- A ducted drone rotor with no hub: its blades are carried from outside by a spinning aluminium hoop. It turns clockwise from above.
- Thrust 1.4 N at 8,700 rpm in hover, 3 N at 12,800 rpm; torque up to 64 mNm.
- Heights are from the drone's belly, radii from the rotor's axis.
- Hoop: bore radius 51.45 from z 28.2 to 33.4, widening to 51.75 below, which leaves a step at z 28.2. Two keyways, opposite each other, are 2 wide and 0.25 deep.
- The hoop's bore also takes four brass strips, 0.5 thick, 5 high and 30° long, midway between the blades.
- Duct: radius 50, ending at z 34.2 above the rotor and z 26.2 below; keep 0.8 mm clear.
- The middle stays open.
- Dust, drizzle. Two in each drone, 4,000 a year.

With no hub, spin presses each blade outward against its root instead of pulling on it. A blade of 0.70 g with its centre at 31 mm pushes with 39 N at 12,800 rpm. That load grows toward the rim, so the plate is 0.8 mm thick inside and swells to 1.35 at the rim.

Glass-filled nylon is stiff for its weight, and a mould repeats the twisted blades. There are four, cambered by 8%, up to 14.4 wide as seen from above, with a pitch from 34° inside to 20° at the rim. Their free ends hang 0.7 mm lower than the roots, so that spin and thrust bend them opposite ways.

The rim is only 0.85 mm thick, so the hoop must take the load. Behind each blade a land 9 mm wide bears on its bore, with 0.05 mm for glue. A foot under the land catches the hoop's step and lifts it. Two keys carry torque if the glue lets go. Small blocks mark the ends of the brass strips' seats; the pockets beside them take balancing putty.

CAD program (FreeCAD, mm):

```python
"""Clockwise rotor."""

import math

import FreeCAD as App
import Part
from FreeCAD import Vector

DRAFT = 0.6
LEAN = math.tan(math.radians(DRAFT))
GLUE_GAP = 0.05
BORE_R = 50
RING_Z = 27
RING_TOP = 33.4
RING_WALL = 0.85
BLADE_ROWS = [(5.5, 2, 34), (6.5, 3.8, 34), (8.5, 5.6, 34), (12, 7.9, 33), (17, 10.4, 32), (23, 12.7, 30), (29, 14.1, 28),
              (35, 14.4, 26), (41, 13.6, 24), (46, 12, 22), (50.4, 10, 20)]  # (radius, width, pitch angle)
BLADE_TIP_Z, BLADE_ROOT_Z = 30, 30.7  # the free end hangs lower, so that spin and thrust bend a blade opposite ways
BLADE_THICK, BLADE_CAMBER = 0.8, 0.08  # a cambered plate with blunt edges
BLADE_LEAD = 0.05  # of the half width; it puts each section's centre of mass on the blade's radius
SWELL_R, BLADE_SWELL = 29, 0.55  # spinning presses a blade against the rim, so it thickens toward it
HOOP_BORE_R, FOOT_R, FOOT_TOP = 51.45, 51.7, 28.2  # a land behind each blade bears on the hoop's bore, and its foot lifts the hoop
LAND_WIDTH, KEY_WIDTH, KEY_DEPTH = 9, 2, 0.25
WEIGHT_ARC = 30
ENDS = (-1, 1)
ORIGIN, AXIS = Vector(0, 0, 0), Vector(0, 0, 1)


def oblong(x0, x1, y0, y1, z):
    """A level rectangle at height z."""
    return Part.makePolygon([Vector(x0, y0, z), Vector(x1, y0, z), Vector(x1, y1, z), Vector(x0, y1, z), Vector(x0, y0, z)])


def rib(x0, x1, y0, y1, tip, root):
    """A drafted rib or notch: x0..x1 by y0..y1 at height tip, growing toward height root."""
    g = abs(root - tip) * LEAN
    return Part.makeLoft([oblong(x0, x1, y0, y1, tip), oblong(x0 - g, x1 + g, y0 - g, y1 + g, root)], True, True)


def block(x0, x1, y0, y1, z0, z1):
    return Part.makeBox(x1 - x0, y1 - y0, z1 - z0, Vector(x0, y0, z0))


def profile(*points):
    """A face in the XZ plane through (radius, height) points."""
    corners = [Vector(r, 0, z) for r, z in points]
    return Part.Face(Part.makePolygon(corners + corners[:1]))


def polar(shape, count, start=0):
    """Copies of a shape, evenly spaced around the axis."""
    return [shape.rotated(ORIGIN, AXIS, start + i * 360 / count) for i in range(count)]


def blade_height(radius):
    return BLADE_TIP_Z + (BLADE_ROOT_Z - BLADE_TIP_Z) * (radius - BLADE_ROWS[0][0]) / (BLADE_ROWS[-1][0] - BLADE_ROWS[0][0])


def blade_point(radius, width, pitch, across, up=0.0):
    """A place on a blade's cambered mean line, or up from it; across runs from -1 at the trailing edge to 1 at the leading one, toward +y."""
    y, slope = (across + BLADE_LEAD) * width / 2, math.radians(pitch)
    camber = BLADE_CAMBER / math.cos(slope) ** 2
    rise = math.tan(slope) - 4 * camber * across
    return Vector(radius, y, blade_height(radius) + y * math.tan(slope) + camber * width * (1 / 3 - across ** 2) + up * math.hypot(1, rise))


def spline(points):
    curve = Part.BSplineCurve()
    curve.interpolate(points)
    return curve.toShape()


def blade_section(radius, width, pitch):
    swell = BLADE_SWELL * max(0, radius - SWELL_R) / (BORE_R - SWELL_R)
    rows = [(across, BLADE_THICK + swell * (1 - across ** 2)) for across in (-1, -0.5, 0, 0.5, 1)]
    upper, lower = ([blade_point(radius, width, pitch, across, way * thick / 2) for across, thick in rows[::way]] for way in (1, -1))
    return Part.Wire([spline(upper), Part.LineSegment(upper[-1], lower[0]).toShape(),
                      spline(lower), Part.LineSegment(lower[-1], upper[0]).toShape()])


def make_rotor_anticlockwise():
    rim_r, land_r = BORE_R + RING_WALL, HOOP_BORE_R - GLUE_GAP
    lean = (RING_TOP - FOOT_TOP) * LEAN

    # A short arc, wider than the land, trimmed to the land's drafted sides
    land = profile((rim_r - 0.3, RING_Z), (FOOT_R, RING_Z), (FOOT_R, FOOT_TOP), (land_r + lean / 2, FOOT_TOP), (land_r - lean / 2, RING_TOP - 0.3),
                   (land_r - 0.3, RING_TOP), (rim_r - 0.3, RING_TOP))
    land = land.rotated(ORIGIN, AXIS, -10).revolve(ORIGIN, AXIS, 20)
    land = land.common(rib(BORE_R - 1, FOOT_R + 1, -LAND_WIDTH / 2, LAND_WIDTH / 2, RING_TOP, RING_Z))

    ring = profile((BORE_R + 0.04, RING_Z), (rim_r + lean, RING_Z), (rim_r + lean, FOOT_TOP), (rim_r, RING_TOP), (BORE_R, RING_TOP),
                   (BORE_R, BLADE_ROOT_Z)).revolve(ORIGIN, AXIS, 360)
    blade = Part.makeLoft([blade_section(*row) for row in BLADE_ROWS], True, False, False, 8)
    rotor = ring.fuse(polar(blade, 4) + polar(land, 4)).removeSplitter()

    key = block(rim_r, land_r + KEY_DEPTH, GLUE_GAP - KEY_WIDTH / 2, KEY_WIDTH / 2 - GLUE_GAP, FOOT_TOP, FOOT_TOP + 2.5)
    parts = polar(key, 2)
    # Seats for the counterweights; the open pockets beside them take balancing putty
    seat = block(rim_r - 0.3, land_r - 0.15, -0.5, 0.5, RING_Z, FOOT_TOP + 2.5)
    for way in ENDS:
        parts += polar(seat, 4, 45 + way * (WEIGHT_ARC / 2 + 0.65))
    return rotor.fuse(parts).removeSplitter()


piece = make_rotor_anticlockwise()

result = piece.mirror(ORIGIN, Vector(1, 0, 0))
Part.show(result)
```
